This part carries the pivot of a small key lever on a guitar pedal. Take the middle of its foot on the plinth as datum, with y along the pivot axis, which lies at z 15.

Two M3 dog-point screws, 6 mm long, come in from both sides. Their outer ends are at y ±13 and their shoulders at y ±8.5, and your part holds them and lets them be adjusted. The lever's cross arm, 16.8 mm long, is lowered in from above between your supports. Two M3 screws at (0, ±4.5), with 7 mm washers, hold the foot to tapped holes.

A shoe on the key's edge pushes one pivot up and the other down with about 140 N. A kick pushes 100 N along the axis, and this may all land on one side. There is room to x ±8 and up to z 25. It stays in plain view and is handled. 2,000 a year.

A bent U does the whole job in one piece. It is laser cut from 2.5 mm stainless 430, which needs no coat where hands touch it, then bent and tumbled. Both ears are drilled in line and tapped after bending, so the bends can't spoil the pivot axis.

The U is 26 mm wide outside and 21 mm inside, so the cross arm passes with 2.1 mm at each side. The ears are 10 mm wide and 19 mm high with round tops. M3 in 2.5 mm of steel gives five threads. With 100 N on one ear, the bending stress at the foot is 100 x 12.5 / 10.4 = 120 MPa, below the yield of soft 430, about 205 MPa.

The inner bend radius equals the thickness and leaves the foot flat to y ±8, just enough for the washers. The foot holes are 3.2 mm. They still let the bracket turn by 1.3 degrees, so it is held square while its screws are tightened.

The part in CadQuery (millimetres):

```python
"""Bracket."""

import cadquery as cq

PIVOT_H = 15
EAR_W, EAR_H, EAR_SPAN, EAR_T, EAR_BEND = 10, 19, 26, 2.5, 2.5
FOOT_SCREW_Y, FOOT_HOLE = 4.5, 3.2  # ISO 273 fine; the bracket is set square as its screws are tightened
PIVOT_THREAD = 3

inside = (
    cq.Workplane("XY", origin=(0, 0, EAR_T))
    .box(2 * EAR_W, EAR_SPAN - 2 * EAR_T, EAR_H, centered=(True, True, False))
    .edges("|X and <Z")
    .fillet(EAR_BEND)
)

ear_outline = (
    cq.Workplane("XZ")
    .slot2D(2 * EAR_H, EAR_W, 90)
    .moveTo(0, PIVOT_H)
    .circle(PIVOT_THREAD / 2)
    .extrude(EAR_SPAN, both=True)
)

result = (
    cq.Workplane("XY")
    .box(2 * EAR_W, EAR_SPAN, EAR_H, centered=(True, True, False))
    .edges("|X and <Z")
    .fillet(EAR_BEND + EAR_T)
    .cut(inside)
    .intersect(ear_outline)
    .copyWorkplane(cq.Workplane("XY", origin=(0, 0, EAR_T)))
    .pushPoints([(0, -FOOT_SCREW_Y), (0, FOOT_SCREW_Y)])
    .hole(FOOT_HOLE)
)
```
